We need the flexible external gear of a strain wave reducer: round at its fixed end, bent oval at its open end. The output flange's face is z = 0.

The flange offers a 25.99 spigot, eight M8 bolts on 40 from 22.5°, and two 4 mm dowels on 36 at 0° and 180°, 3 mm proud. A flat clamp ring goes on top.

A thin bearing, 80 mm outside, sits from z = 22.5 to 34.5. Its leading outer edge is chamfered 0.9 mm deep over 1.6 mm. It is pushed in from the open end and lifts the wall 0.8 mm at two opposite places, twice per input turn, for 7,000 h at 2,000 rpm.

The fixed ring has 102 teeth, tips at 83.8, roots at 86.5, from z = 18.4 to 34.2. The ratio is 50:1. An 86 mm bore must pass over the part; up to z = 4, room ends at 80.5.

Torque: 76 N m rated, 216 repeated, 382 rare. Yearly number: 3,000. The shop has involute hobs.

At 1.7 thousand million bends, this part must live under its endurance limit. It is forged in 42CrMo4 as a thick cup, drilled while its base is stiff, hobbed, hardened to about 46 HRC and ground thin.

The wall is 0.4 mm and the rim under the teeth 0.7, since bending stress grows with thickness. The diaphragm tapers from 0.6 mm at the 52 mm boss to 0.35 at 64 diameter. There 382 N m gives 382,000/(2π × 32² × 0.35) = 170 MPa of shear.

It has 100 involute teeth of module 0.8, with tips at 84.6. They mesh 1.2 mm deep when lifted. The wall cones, so the teeth thin steadily toward the mouth, by 0.04 to 0.41 mm, to bear along their length. Roots are rounded 0.3 mm.

The boss is 3.2 mm thick, which covers the dowels. A lead-in at the mouth, 0.35 mm deep, lets the oval bearing enter: with the bearing's own 0.9 it spans the 0.8 mm lift and 0.45 more. Root fatigue at 216 N m still needs a life test.

The model, in FreeCAD:

```python
"""Flexspline."""

import math
import FreeCAD as App
import Part
from FreeCAD import Vector

AT_HOUSING = 22.5  # the boss's seat, measured along the whole unit; the part's own z = 0 lies here
AT_FACE = 57  # the bearing's end at the mouth, measured likewise; z = 34.5 on the part
EDGE = 0.5  # chamfer of outer edges and lead-ins
MODULE = 0.8
CUP_TEETH = 100
PRESSURE_ANGLE = 20
TOOTH_H, ROOT_FILLET = 2 * MODULE, 0.3
TIP_GAP = 0.15
INNER_TIP_RELIEF, MOUTH_TIP_RELIEF = 0.35, 0.2
THINNING = (0.037, 0.2, 0.409)  # of a cup tooth, at its inner end, its middle and the mouth; the wide gaps let the rim bend
CUP_BORE = 80  # H7, takes the outer race
CUP_L = 36
CUP_WALL = 0.4
CUP_RIM = 0.7  # under the teeth
CUP_CORNER = 2  # inner radius between wall and diaphragm
CUP_LEAD = (0.35, 1.3)  # depth and length of the mouth's lead-in
DIAPHRAGM_ROOT, DIAPHRAGM_T = 0.6, 0.35  # thick at the boss and thin from the waist out, which spreads the bending
WAIST_D, WAIST_BLEND = 64, 30
TOOTH_L = 15
TOOTH_LEAD = 1.8  # the teeth's ends are chamfered over this length
RIM_BLEND, RUN_OUT = 2, 0.05  # the rim blends into the wall, and ends just under the roots
BOSS_D, BOSS_T, BOSS_FILLET = 52, 3.2, 1.5
CUP_PCD, CUP_BOLTS, CUP_ANGLE = 40, 8, 22.5
CUP_HOLE = 9
CUP_ROOT_D = CUP_BORE + 2 * CUP_RIM
CUP_TIP_D = CUP_ROOT_D + 2 * TOOTH_H
SHIFT = (CUP_ROOT_D / MODULE - CUP_TEETH) / 2 + 1.25
SPIGOT_D = 26
DOWEL_FREE = 4.2  # in the piece that slides on: its pilot centres it, the dowels clock it, and the bolts' grip carries the torque
CUP_DOWEL_PCD = 36
RACE_W = 12
AT_BALLS = AT_FACE - RACE_W / 2


def polar(radius, angle):
    return radius * math.cos(math.radians(angle)), radius * math.sin(math.radians(angle))


def circle_of(pcd, count, start=0):
    return [polar(pcd / 2, start + 360 * k / count) for k in range(count)]


CUP_AT = circle_of(CUP_PCD, CUP_BOLTS, CUP_ANGLE)
CUP_DOWEL_AT = circle_of(CUP_DOWEL_PCD, 2)


def outline(corners):
    """The points of a half section, from corners (radius, z) or (radius, z, chamfer)."""
    points = []
    for before, (r, z, *cut), after in zip(corners[-1:] + corners, corners, corners[1:] + corners[:1]):
        for other in (before, after) if cut else ():
            step = cut[0] / math.dist((r, z), other[:2])
            points.append((r + (other[0] - r) * step, z + (other[1] - z) * step))
        if not cut:
            points.append((r, z))
    return points


def half_section(corners, rounds=()):
    """rounds: (corner, radius) for the corners that are rounded."""
    points = outline(corners)
    radii = dict(rounds)
    turns = []  # each a sharp point, or the start, middle and end of an arc
    for before, point, after in zip(points[-1:] + points, points, points[1:] + points[:1]):
        at = Vector(point[0], 0, point[1])
        if point not in radii:
            turns.append([at])
            continue
        radius = radii[point]
        back, ahead = [(Vector(r, 0, z) - at).normalize() for r, z in (before, after)]
        half = back.getAngle(ahead) / 2
        length = radius / math.tan(half)
        middle = at + (back + ahead).normalize() * (radius / math.sin(half) - radius)
        turns.append([at + back * length, middle, at + ahead * length])
    edges = []
    for turn, following in zip(turns, turns[1:] + turns[:1]):
        if len(turn) == 3:
            edges.append(Part.Arc(*turn).toShape())
        edges.append(Part.LineSegment(turn[-1], following[0]).toShape())
    return Part.Face(Part.Wire(edges))


def half_tooth(d, thinning):
    """Half the angle, in degrees, of a cup tooth at the diameter d."""
    angle = math.radians(PRESSURE_ANGLE)
    here = math.acos(MODULE * CUP_TEETH * math.cos(angle) / d)
    return math.degrees((math.pi / 2 + 2 * SHIFT * math.tan(angle) - thinning / MODULE) / CUP_TEETH + math.tan(angle) - angle - math.tan(here) + here)


CUP_FLOOR = BOSS_T - DIAPHRAGM_T
CUP_OD = CUP_BORE + 2 * CUP_WALL
TOOTH_BAND = CUP_L - TOOTH_L
RIM_R = CUP_ROOT_D / 2 - RUN_OUT
CUP_TIPS = [(CUP_TIP_D / 2 - INNER_TIP_RELIEF, TOOTH_BAND + TOOTH_LEAD), (CUP_TIP_D / 2, AT_BALLS - AT_HOUSING), (CUP_TIP_D / 2 - MOUTH_TIP_RELIEF, CUP_L - TOOTH_LEAD)]
DIAPHRAGM = [((BOSS_D / 2, BOSS_T - DIAPHRAGM_ROOT), BOSS_FILLET), ((WAIST_D / 2, CUP_FLOOR), WAIST_BLEND), ((CUP_OD / 2, CUP_FLOOR), CUP_CORNER + CUP_WALL)]  # its outer side: corners and their radii
CUP_SECTION = [
    (SPIGOT_D / 2, 0, EDGE), (BOSS_D / 2, 0), *[corner for corner, _ in DIAPHRAGM], (CUP_OD / 2, TOOTH_BAND - RIM_BLEND),
    (RIM_R, TOOTH_BAND), *CUP_TIPS, (RIM_R, CUP_L),
    (CUP_BORE / 2 + CUP_LEAD[0], CUP_L), (CUP_BORE / 2, CUP_L - CUP_LEAD[1]), (CUP_BORE / 2, BOSS_T), (SPIGOT_D / 2, BOSS_T),
]


def tooth_gap(z, thinning):
    """The section of a gap between two cup teeth at the height z."""
    flank = [(d / 2, 180 / CUP_TEETH - half_tooth(d, thinning)) for d in (CUP_ROOT_D, CUP_ROOT_D + TOOTH_H, CUP_TIP_D + TIP_GAP)]
    root, middle, tip = [Vector(*polar(r, half), z) for r, half in flank]
    circle = Part.Arc(root, middle, tip).toShape().Curve
    centre = circle.Center
    # the root fillet touches the straight root and the flank, which bulges into the gap
    x = root.x + ROOT_FILLET
    y = centre.y - math.sqrt((circle.Radius + ROOT_FILLET) ** 2 - (x - centre.x) ** 2)
    fillet_at = Vector(x, y, z)
    to_root = Vector(-1, 0, 0)
    to_flank = (centre - fillet_at).normalize()
    ways = (to_root, (to_root + to_flank).normalize(), to_flank)
    upper = [fillet_at + way * ROOT_FILLET for way in ways] + [middle, tip]
    lower = [Vector(p.x, -p.y, p.z) for p in upper]
    curves = [
        Part.LineSegment(lower[0], upper[0]),
        Part.Arc(upper[0], upper[1], upper[2]),
        Part.Arc(upper[2], upper[3], upper[4]),
        Part.LineSegment(upper[4], lower[4]),
        Part.Arc(lower[4], lower[3], lower[2]),
        Part.Arc(lower[2], lower[1], lower[0]),
    ]
    return Part.Wire([curve.toShape() for curve in curves])


# In the unit the wave generator holds the cup's mouth oval. It is a spring, drawn as made, free and round, so that it overlaps race and ring
origin, axis = Vector(0, 0, 0), Vector(0, 0, 1)
mid_gap = 180 / CUP_TEETH
section = half_section(CUP_SECTION, [*DIAPHRAGM, ((CUP_BORE / 2, BOSS_T), CUP_CORNER)])
cup = section.rotated(origin, axis, mid_gap).revolve(origin, axis, 360)

gap = Part.makeLoft([tooth_gap(TOOTH_BAND + TOOTH_L * k / 2, thinning) for k, thinning in enumerate(THINNING)], True, True)
cup = cup.cut([gap.rotated(origin, axis, mid_gap + 360 * k / CUP_TEETH) for k in range(CUP_TEETH)])

holes = [Part.makeCylinder(CUP_HOLE / 2, BOSS_T, Vector(x, y, 0)) for x, y in CUP_AT]
holes += [Part.makeCylinder(DOWEL_FREE / 2, BOSS_T, Vector(x, y, 0)) for x, y in CUP_DOWEL_AT]
cup = cup.cut(holes)

result = cup
Part.show(result)
```
